Inside each float a motor's electronics need a carrier that also draws off their heat. It sits on top of a water-cooled motor's metal mount and reaches forward from it. 80 a year.

Zero is the mount's aft face, on the centreline. The mount is 64 wide and 46 long, with M4 threads at 10 and 26 mm, 34 apart across. Forward of zero come:
- speed controller, on top, centred at 78: M3 screws 48 × 50 apart
- main switch, below, centred at 146: two M3 screws 46 apart across
- circuit board, 76 × 56, on top on standoffs, centred at 196: holes 66 × 46 apart
- a 22 mm long power socket, below, with its mouth at 240

These weigh about 0.25 kg; allow a 5 g knock. The whole unit slides in through a 108 mm wide opening, and a bulkhead stands at 302. The controller passes 46 A.

One flat plate can be both shelf and heat path. I cut it from 5 mm 6061 aluminium by laser, then drill and tap it in a jig. It is left uncoated, so bare metal meets the controller and the mount.

It is 240 mm long, so its front edge lies flush with the power socket's mouth and the plug is easy to reach. At 70 mm wide it covers the mount and the controller's screw ears, and passes the 108 mm opening with room for cables at both sides.

Four M4 screws clamp it to the mount, and the remaining 194 mm overhangs. Plate and load weigh about 0.47 kg, so a 5 g knock is 23 N near the middle of the overhang. That gives 8 MPa at the mount. Strength would allow a thinner plate; 5 mm is there to carry heat and to give the M3 threads full depth.

The controller sits nearest the mount, where its heat has the shortest way. Its temperature at 46 A is still to be tested.

The part in FreeCAD (millimetres):

```python
"""Cooling plate. Its origin is the middle of its underside, 120 mm forward of the mount's aft face; x points aft, z up."""

import FreeCAD as App
import Part
from FreeCAD import Vector

HOUSING_X = 408
MOUNT_L = 46
MOUNT_WINDOW_Z = 28
MOUNT_TAPS = (34, 16)
MOTOR_X = HOUSING_X - MOUNT_L
PLATE_L, PLATE_W, PLATE_T, PLATE_R = 240, 70, 5, 5
PLATE_X = HOUSING_X - PLATE_L / 2
ESC_X, SWITCH_X, FLOAT_BOARD_X = 330, 262, 212
ESC_EARS, SWITCH_EARS = [(x, y) for x in (-24, 24) for y in (-25, 25)], [(0, -23), (0, 23)]
STANDOFF_D = 4.2
BOARD_EDGE = 5
FLOAT_BOARD = (76, 56)


def grid(w, h):
    return [(x * w / 2, y * h / 2) for x in (-1, 1) for y in (-1, 1)]


MOUNT_TAP_AT = [(x, MOUNT_WINDOW_Z + z) for x, z in grid(*MOUNT_TAPS)]


def board_holes(size):
    return grid(size[0] - 2 * BOARD_EDGE, size[1] - 2 * BOARD_EDGE)


PLATE_BOLTS = [(MOTOR_X + z - PLATE_X, y) for y, z in MOUNT_TAP_AT]
PLATE_TAPS = [(at + x - PLATE_X, y) for at, ears in ((ESC_X, ESC_EARS), (SWITCH_X, SWITCH_EARS)) for x, y in ears]
PLATE_STANDOFFS = [(FLOAT_BOARD_X + x - PLATE_X, y) for x, y in board_holes(FLOAT_BOARD)]

plate = Part.makeBox(PLATE_L, PLATE_W, PLATE_T, Vector(-PLATE_L / 2, -PLATE_W / 2, 0))
plate = plate.makeFillet(PLATE_R, [e for e in plate.Edges if abs(e.Length - PLATE_T) < 1e-6])

holes = []
for places, d in ((PLATE_BOLTS, 4.5), (PLATE_TAPS, 3), (PLATE_STANDOFFS, STANDOFF_D)):
    for x, y in places:
        holes.append(Part.makeCylinder(d / 2, PLATE_T + 2, Vector(x, y, -1)))

result = plate.cut(holes)
Part.show(result)
```
